Cables in a 34 mm steel spring guard roll round a robot's base drive. They must lie on a slippery floor and never touch the drive's turning screw heads.

Datum: drive axis; the seat for this part, z 0 (mm).

- Drive: fixed pedestal, radius 110; above z 137, turning parts to radius 122.
- Loop: inner side at radius 154, lower run on the floor.
- Outside: a fixed wall, inner radius 189. A shelf starts at radius 134, z 162.
- Floor fixings: M6 posts at radius 146 (-9°, 62°, 116°). Drains at radius 178, 5° each side of every quarter. Bosses of 16 mm, 2 high, at (150, -55), (142, 54), (163, 33).
- A 10 mm grease hose comes out at 0°, z 70.
- 300 a year.

Floor and inner wall can be one piece, shaped like a hat without its crown. I thermoform it from HDPE, which is slippery under the steel guard and needs only a simple tool; the centre is trimmed out afterwards.

The wall is 170 mm high, so it screens the turning screw heads that begin at z 137. Its inside is radius 125 at the top, 3 mm clear of them. It leans by 3° to leave the tool, which puts its foot at about radius 136, still 18 mm inside the loop.

The 2 mm floor reaches radius 184, 5 mm short of the outer wall, and meets the inner wall in a rounded corner. The posts clamp it. Holes of 20 mm let the bosses through, and a 14 mm hole in the wall passes the hose.

The model, in build123d:

```python
"""Loop guide. A slippery floor and inner wall for the loop of J1, which keep it off the raw casting and the reducer's bolts"""

import math
from build123d import *

CLEAR = {3: 3.4, 4: 4.5, 5: 5.5, 6: 6.6, 8: 9, 10: 11, 12: 13.5}


def circle_of(pcd, count, start=0.0, x=0.0, y=0.0):
    turns = [math.radians(start + 360 * k / count) for k in range(count)]
    return [(x + pcd / 2 * math.cos(t), y + pcd / 2 * math.sin(t)) for t in turns]


def level(z, up=1):
    """A face at height z that looks up or down. Seen from below, y runs the other way."""
    return Plane((0, 0, z), (1, 0, 0), (0, 0, up))


BASE_H = 196
TROUGH_Z = 24
DRAINS = [p for start in (-5, 5) for p in circle_of(356, 4, start)]  # of the cable trough; the casting is screwed down through them
EARTH_BOSS = (150, -55)
DRAIN_Z = 96
DRAIN_WAY = 14
LOOP_R, LOOP_D, BUNDLE_D, CLIP_LEG = 171, 34, 28, 11  # its radius about J1, its spring guard, its six bare cables, and the leg of a DIN 3016 clip
GUIDE_R, GUIDE_T, GUIDE_DRAFT = (125, 184), 2, 3  # the inner guide: inside its top, and over its floor
GUIDE_Z, FLOOR_Z = TROUGH_Z + GUIDE_T, TROUGH_Z + 2 * GUIDE_T
BASE_RUN, BASE_CLIPS = 40, {LOOP_D: -50, BUNDLE_D: -80}  # the loop comes in on the tangent at this angle; its two clips lie so far along it
GLIDE_POSTS = [circle_of(292, 1, angle)[0] for angle in (-9, 62, 116)]
DOWN = (Align.CENTER, Align.CENTER, Align.MAX)
CUT = Mode.SUBTRACT


def outline(points, plane=Plane.XY):
    """A closed outline through (u, v) or (u, v, corner radius)."""
    area = sum(a[0] * b[1] - a[1] * b[0] for a, b in zip(points, [*points[1:], points[0]]))
    with BuildSketch(plane) as sketch:
        Polygon(*[p[:2] for p in (points if area > 0 else points[::-1])], align=None)
        for p in points:
            if len(p) > 2:
                fillet(sketch.vertices().sort_by_distance((*p[:2], 0))[0], p[2])
    return sketch.sketch


def half_section(points):
    return outline(points, Plane.XZ)


def holes(plane, points, d, depth):
    with Locations(plane), Locations(*points):
        Cylinder(d / 2, depth, align=DOWN, mode=CUT)


def clip_arm(bundle):
    """From a clip's screw to the middle of what it grips."""
    return bundle / 2 + CLIP_LEG


BASE_TANGENT = Rot(0, 0, BASE_RUN) * Pos(LOOP_R, 0, FLOOR_Z)
BASE_CLIP_SEATS = [BASE_TANGENT * Pos(-clip_arm(bundle), along) * Rot(0, 0, 180) for bundle, along in BASE_CLIPS.items()]
CLIP_SCREWS = [(clip.position.X, clip.position.Y) for clip in BASE_CLIP_SEATS]
FLOOR_BOSSES = [EARTH_BOSS, *CLIP_SCREWS]  # they stand through the plastic, so that these screws clamp on iron; none lies where the loop rolls
DRAIN_FACE = Plane((GUIDE_R[0] + 12, 0, DRAIN_Z), (0, 1, 0), (1, 0, 0))
GUIDE_H, GUIDE_HOSE = BASE_H - GUIDE_Z, Plane(DRAIN_FACE.origin - (0, 0, GUIDE_Z), DRAIN_FACE.x_dir, DRAIN_FACE.z_dir)
BOSS_WAY = 20  # round the base's bosses


def guide_face(inset, height, reach):
    """The guide's upper face, or one that lies inset under it, as (radius, z) from the floor's edge to the top."""
    lean = math.tan(math.radians(GUIDE_DRAFT))
    foot = GUIDE_R[0] + GUIDE_T - inset + GUIDE_H * lean
    return [(reach, GUIDE_T - inset), (foot, GUIDE_T - inset, 4 + inset), (foot - height * lean, height)]


def floor_holes():
    holes(level(GUIDE_T), GLIDE_POSTS + DRAINS, CLEAR[6], GUIDE_T)
    holes(level(GUIDE_T), FLOOR_BOSSES, BOSS_WAY, GUIDE_T)


with BuildPart() as guide:
    revolve(half_section(guide_face(0, GUIDE_H, GUIDE_R[1]) + guide_face(GUIDE_T, GUIDE_H, GUIDE_R[1])[::-1]), Axis.Z)
    floor_holes()
    holes(GUIDE_HOSE, [(0, 0)], DRAIN_WAY, 20)

result = guide.part
```
